At 240,000 a year, this hinge pin joins the swinging links of a mower's cutting deck to their supports. Counted from the deck's middle plane, in mm, each link has two arms from 36.3 to 44.3 on both sides, with bores of 6.2, and between them stands either a plastic cup with lugs from 30 to 36 or a steel bracket with cheeks from 34 to 36, bored 6.1 or more. The links swing 14.5° each way, a caught root loads the pin with 670 N, the place is dry inside the housing, 5 is free beyond each arm, and the pin must come out again for service once the deck is lifted out of the housing with its links and bracket.

A plain headed pin with a clip does the job and can be taken out from one side.

- Each end carries 335 N. From the middle of a cup's lug to the middle of an arm is 7.3 mm, so a 6 mm pin bends with 335 × 7.3 / 21.2 = 115 MPa. That is low for cold-worked C10C.
- The head is 9 mm across and 2 mm thick, and stops the pin at one arm.
- At the other end, 89.2 mm from the head, a groove 0.75 mm wide and 5 mm across takes a standard clip. The arms measure 88.6 mm overall, so the links keep 0.6 mm of end play and don't bind.
- The tip is chamfered to find the four bores.
- At this number the pin is cold headed from wire, its groove is rolled, and zinc keeps off rust.

The part in FreeCAD (millimetres):

```python
"""Link pin. z runs along it toward the tip, from the underside of the head, which lies 44.6 mm from the deck's middle plane."""

import FreeCAD as App
import Part
from FreeCAD import Vector

LINK_Y = 36.3
LINK_W = 8
PIN_D = 6
PIN_GRIP, PIN_GROOVE = 2 * (LINK_Y + LINK_W + 0.3), (5, 0.75)


def section(corners):
    """A face in the XZ plane, from corners (x, z) that run anticlockwise."""
    points = [Vector(x, 0, z) for x, z in corners]
    return Part.Face(Part.makePolygon(points + points[:1]))


def ring(bore, d, length, z=0):
    """A plain tube or washer that stands on z."""
    base = Vector(0, 0, z)
    return Part.makeCylinder(d / 2, length, base).cut(Part.makeCylinder(bore / 2, length, base))


def pin_profile():
    r = PIN_D / 2
    return [(0, -2), (4.2, -2), (4.5, -1.7), (4.5, 0), (r, 0), (r, PIN_GRIP + 2.6), (r - 0.5, PIN_GRIP + 3.1), (0, PIN_GRIP + 3.1)]


pin = section(pin_profile()).revolve(Vector(0, 0, 0), Vector(0, 0, 1), 360)
pin = pin.cut(ring(PIN_GROOVE[0], 8, PIN_GROOVE[1], PIN_GRIP))  # groove for a DIN 6799 clip

result = pin
Part.show(result)
```
